- Purpose: the grip by which a technician pulls a narrow card out of a control rack, against up to 60 N.
- It stands on a flat panel 20 mm wide. Heights are from the panel's face.
- An M2.5 screw comes through the panel from behind, 8.2 mm from one long edge, and ends 4.5 mm above the face. It takes a square nut, 5.0 mm wide and 1.6 mm thick.
- A 3 mm pin stands 1.5 mm out of the face, 4.2 mm from the screw across the panel's width, to stop the grip turning.
- A lock stud lies 11.2 mm from the screw along the panel, and its head stands 8.8 mm out of the face. A driver with a 6 mm shank must reach it straight from the front.
- On the screw's other side the nearest part is a test socket, 11.9 mm away along the panel and 2.2 mm proud of the face.
- The rack door is 16 mm from the face.
- 200 a year, with no tooling budget; standard subrack accessories may be used.

One constant section can do every job here, so the handle is sawn 20 mm long from extruded 6063-T6 strip sold for subracks, then tumbled and anodised. That needs no die.

It reaches 13.5 mm, clear of the door. The side next to the stud slopes at 18° and has eight fine grooves for the thumb, four of them higher than the stud's head; a lip on the other side is there to hook the finger. With 60 N at its tip, the tapering lip sees about 8 MPa.

The lip points away from the stud. Its underside is 12 mm above the face at the tip and the stud's head 8.8 mm, so a lip on the stud's side would leave 3.2 mm: too little for a fingertip. On this side the finger has 9.8 mm even over the test socket. The foot's edge stays 7.4 mm from the stud's axis, so a 6 mm shank passes, and the lip ends 4.3 mm short of the socket's axis, so a probe up to 8 mm thick still goes in. The slot takes nut and pin either way round, so the fitter must look where the lip points.

A T-slot runs the full width. Its 3.2 mm mouth takes screw and pin, with 0.1 mm each side of the pin. Behind 1.6 mm ledges it widens to 5.3 mm, where the nut slides in from the end and cannot turn. The slot is 6.4 mm deep, so the screw's tip does not bottom.

The model, in build123d:

```python
"""Handle. The panel's face is x = 0, and heights run towards -X.

The screw's line is y = 0, and the lock stud lies towards -Y; z runs across the panel's width.
"""

from math import radians, tan
from build123d import *

PANEL_W = 20
HANDLE_REACH, HANDLE_W, HANDLE_FOOT, HANDLE_SLOPE = 13.5, 7.6, 3.2, 18
LIP_DROP, LIP_TIP, THROAT_X, THROAT_Y = 7.6, 1.5, -10, -2.2
SLOT_W, SLOT_DEPTH, NUT_SLOT_W, NUT_SLOT_H, SLOT_LIP = 3.2, 6.4, 5.3, 2, 1.6
GRIP_COUNT, GRIP_START, GRIP_PITCH, GRIP_R = 8, 1.7, 1.1, 0.22


def handle_section():
    nose_y = HANDLE_W / 2 - (HANDLE_REACH - HANDLE_FOOT) * tan(radians(HANDLE_SLOPE))
    # drawn from the far end, which turns the lip to +Y, away from the lock stud
    with BuildSketch(-Plane.XY.offset(PANEL_W)) as section:
        Polygon((0, HANDLE_W / 2), (-HANDLE_FOOT, HANDLE_W / 2), (-HANDLE_REACH, nose_y), (-HANDLE_REACH, -LIP_DROP),
                (LIP_TIP - HANDLE_REACH, -LIP_DROP), (THROAT_X, THROAT_Y), (-HANDLE_FOOT, -HANDLE_W / 2),
                (0, -HANDLE_W / 2), align=None)
        fillet(section.vertices(), 0.4)
        Rectangle(SLOT_DEPTH, SLOT_W, align=(Align.MAX, Align.CENTER), mode=Mode.SUBTRACT)
        with Locations((-SLOT_LIP, 0)):
            Rectangle(NUT_SLOT_H, NUT_SLOT_W, align=(Align.MAX, Align.CENTER), mode=Mode.SUBTRACT)
        with Locations(Location((-HANDLE_FOOT, HANDLE_W / 2), HANDLE_SLOPE)):
            with Locations([(-GRIP_START - k * GRIP_PITCH, 0) for k in range(GRIP_COUNT)]):
                Circle(GRIP_R, mode=Mode.SUBTRACT)
    return section.sketch


with BuildPart() as handle:
    extrude(handle_section(), amount=PANEL_W)

result = handle.part
```
